The forearms of a fast picking robot hang on steel balls, and this part is the bearing between a ball and the aluminium eye at the rod's end. The ball is 19 mm, hardened and ground, and its centre lies in the eye's open face. From that face the eye has a pocket 22 mm across and 6.5 mm deep, then a 16 mm hole through the last 1.5 mm. Springs press the eye onto the ball with 88 N, and the rod adds up to 190 N across that direction. The rod leans up to 45 degrees either way, several times a second. Fitters replace worn pieces on site. Yearly need: 2,400.

The seat must slide on steel without much care and come out when it is worn. Acetal does both. The seat is a sphere of 9.56 mm radius, 0.06 mm over the ball's, and it reaches the ball's equator, so the rod's side force meets the ball's full width. The side pressure is about 190 N / 113 mm² = 1.7 MPa, and the springs add 0.7 MPa. The open half leaves the ball's neck free to lean.

The outside is 22.06 mm, a light press in the pocket. A 15.9 mm neck passes the eye's hole and ends in a 16.6 mm barb, which snaps through and holds the cup without glue. A 14 mm bore lets the barb give. Seat, outside and barb are turned from rod in one chucking, so they run true to each other, and no mould is needed.

The part in build123d (millimetres):

```python
"""Socket cup."""

from build123d import *

LEAD = 0.5
BALL_D = 19
CUP_D, CUP_H, CUP_PLAY, CUP_PRESS = 22, 6.5, 0.06, 0.06
CUP_BORE, CUP_NECK, CUP_BARB = 14, (15.9, 1.6), (16.6, 1.2)  # the cup snaps through the eye: across and long
UP = (Align.CENTER, Align.CENTER, Align.MIN)

ball, outside, neck = BALL_D / 2 + CUP_PLAY, (CUP_D + CUP_PRESS) / 2, CUP_H + CUP_NECK[1]
with BuildPart() as cup:
    Cylinder(outside, CUP_H, align=UP)
    chamfer(cup.edges().sort_by(Axis.Z)[-1], LEAD)
    Cylinder(CUP_NECK[0] / 2, neck, align=UP)
    with Locations((0, 0, neck)):
        Cylinder(CUP_BARB[0] / 2, CUP_BARB[1], align=UP)
    chamfer(cup.edges().sort_by(Axis.Z)[-1], LEAD)
    Sphere(ball, mode=Mode.SUBTRACT)
    Cylinder(CUP_BORE / 2, CUP_D, mode=Mode.SUBTRACT)

result = cup.part
```
